- Housing that holds a small ultrasonic sensor on the outside of a robot's plastic cover, looking sideways.
- Datum: the cover's flat outer face, 3 mm thick, with two M4 screw holes 88 mm apart and a 12 mm cable hole midway.
- The sensor is 46 × 22 × 10 mm, glued in from behind. Its two round eyes are 16 mm across, 22 mm apart, and stand 3 mm out of its front.
- The sensor's cable needs at least 5 mm to bend behind it.
- Splashing water, and brushes against walls and people.
- 1,200 a year.

At 1,200 a year, a small two-plate injection tool pays for itself and gives clean eye holes and screw posts in one shot. ABS takes glue well.

The pod is a hollow cap of 128 × 40 mm at the cover, 19 mm high, with 2 mm walls. Its sides lean in by 8°, which releases it from the tool. That is too steep to slide off what the pod meets end on as the robot drives: tan 8° is 0.14, and ABS on cloth or paint has a friction of 0.3 or more. At 8° the leading end could catch a sleeve or the edge of a wall, so it leans by 45°, whose tangent is 1. That makes the pod 16 mm longer at the cover; turned end for end, so that the ramp again points forward, the same pod serves the robot's other side. The trailing end keeps its 8°, because one pair of pods sits too close to the cover's rear edge for a second ramp. It can still catch when the robot backs, so the drive's programmer is asked to keep backing slow and short. The sensor's front lies against the inside, 17 mm above the cover, so 7 mm is left behind it for the cable. Its eyes pass two 16.4 mm holes and stand 1 mm proud.

Two hollow posts, 88 mm apart, run down to the cover, so the screws press on posts and don't bend the front. Their holes widen from 4.5 mm at the front to 5 at the cover, as draft for the core pins.

The part in CadQuery (millimetres):

```python
"""Pod."""

import cadquery as cq

SIDES = (1, -1)  # the pod's two ends
CLEAR = {3: 3.4, 4: 4.5, 5: 5.5, 6: 6.6, 8: 9, 10: 11, 12: 13}  # clearance holes
POD, POD_H, POD_WALL, POD_SCREWS, EYE_D, EYE_PITCH = (112, 40, 12), 19, 2, 88, 16, 22  # POD is without the ramp
POD_LEAN = 0.1405  # the walls lean in by this much per mm of height: 8 degrees

POD_HOLES = [(s * POD_SCREWS / 2, 0) for s in SIDES]
EYES = [(s * EYE_PITCH / 2, 0) for s in SIDES]


def pod_form(inset=0):
    """The leading end, toward -x, is a ramp of 45 degrees, with a wall as thick as the others."""
    length, width, radius = POD
    sections = []
    for level in (0, POD_H - inset):
        less = inset + level * POD_LEAN
        ramp = (POD_H - level) * (1 - POD_LEAN) - (2**0.5 - 1) * inset
        section = cq.Sketch().rect(length - 2 * less + ramp, width - 2 * less).vertices().fillet(radius - less)
        sections.append(section.moved(cq.Location(cq.Vector(-ramp / 2, 0, level))))
    return cq.Workplane("XY").placeSketch(*sections).loft(ruled=True).edges(">Z").fillet(3 - inset)


def cones(bottom, top, height):
    cone = cq.Solid.makeCone(bottom, top, height)
    return cq.Workplane("XY").pushPoints(POD_HOLES).eachpoint(lambda at: cone.moved(at))


def pod_pins():
    """The holes for two screws, with their draft, and for the sonar's two eyes."""
    eyes = cq.Workplane("XY").pushPoints(EYES).circle((EYE_D + 0.4) / 2).extrude(POD_H)
    return cones(CLEAR[4] / 2 + 0.25, CLEAR[4] / 2, POD_H).add(eyes)


result = (
    pod_form()
    .cut(pod_form(POD_WALL))
    .union(cones(3.8, 4.1, POD_H - POD_WALL))
    .cut(pod_pins())
)
```
